The operator takes the robot's wheels off on a ladder, with bare or gloved fingers. Your part holds one wheel on; we need 240 a year.

Datum is the seat inside the wheel's hub, outward positive. Behind the seat is a 3 mm floor with a 4.5 mm hole, and the axle's M4 thread begins at -3.5 and is 9.5 mm deep. The axle is 303 stainless. Outward the hub has a 7.4 mm bore up to +12.5. Beyond that, three screw heads leave a free circle of 16 mm up to +14, and then the rim leaves 42 mm. Nothing may stand out past the tyre at +28.5. A hexagon takes the wheel's torque, so you only clamp, but the robot keeps reversing and shaking. The part must not work loose, and must not fall out of the hub when undone. It gets wet and dirty.

The thread has to be M4 and the grip has to be reachable, so this is a long screw with a knob. I turn it from 303 stainless, which stands the wet. The axle is of the same steel, and dry the two threads can gall and seize with repeated use. So the screw's thread must get anti-seize paste before it is first fitted, and again whenever it is found dry or dirty and has been wiped clean.

The shoulder at 0 clamps the hub's floor. Below it, 11 mm of M4 puts 7.5 mm into the axle, nearly two diameters, and stops short of the thread's end. A 7 mm shank fills the hub's bore for 13 mm, so the knob starts 0.5 mm outside the hub and can't land there before the shoulder does.

The knob is 12 mm across, knurled and 13 mm high. It passes between the screw heads and ends at +26, 2.5 mm inside the tyre's side.

A groove 2 mm wide, with a 5 mm floor, takes a 5 x 1.5 O-ring. The ring is 8 mm across in a 7.4 mm bore. Its friction brakes the screw against shaking, and holds it in the hub when it is undone. The paste makes the thread easier to shake loose, so more rests on the ring: keep paste off it and off the hub's bore. Whether the ring then brakes enough is still to be tried, with pasted screws done up by hand on a robot that reverses and shakes.

The model, in FreeCAD:

```python
"""Hand screw. Knurled; z = 0 is the shoulder that clamps the hub."""

import FreeCAD as App
import Part
from FreeCAD import Vector

KNOB_D, KNOB_H, KNOB_CHAMFER, KNOB_RECESS, KNOB_RECESS_DEPTH = 12, 13, 0.6, 6, 1.5
KNOB_SHANK_D, KNOB_SHANK_L, KNOB_THREAD = 7, 13, 11
BRAKE_D, BRAKE_W, BRAKE_Z = 5, 2, 2.5  # an O-ring keeps the hand screw from turning loose, and stays in the hub when it is undone


def half_section(*points):
    """The (radius, z) outline of a turned piece."""
    corners = [Vector(r, 0, z) for r, z in points]
    return Part.Face(Part.makePolygon(corners + corners[:1]))


def sleeve(outside, bore, length):
    return Part.makeCylinder(outside / 2, length).cut(Part.makeCylinder(bore / 2, length))


top, c, groove = KNOB_SHANK_L + KNOB_H, KNOB_CHAMFER, sleeve(KNOB_D, BRAKE_D, BRAKE_W)
screw = half_section(
    (0, -KNOB_THREAD), (2 - c, -KNOB_THREAD), (2, c - KNOB_THREAD), (2, 0), (KNOB_SHANK_D / 2, 0), (KNOB_SHANK_D / 2, KNOB_SHANK_L),
    (KNOB_D / 2 - c, KNOB_SHANK_L), (KNOB_D / 2, KNOB_SHANK_L + c), (KNOB_D / 2, top - c), (KNOB_D / 2 - c, top), (0, top),
).revolve(Vector(0, 0, 0), Vector(0, 0, 1), 360)
screw = screw.cut(Part.makeCylinder(KNOB_RECESS / 2, KNOB_RECESS_DEPTH, Vector(0, 0, top - KNOB_RECESS_DEPTH)))
screw = screw.cut(groove.translated(Vector(0, 0, BRAKE_Z - BRAKE_W / 2)))

result = screw
Part.show(result)
```
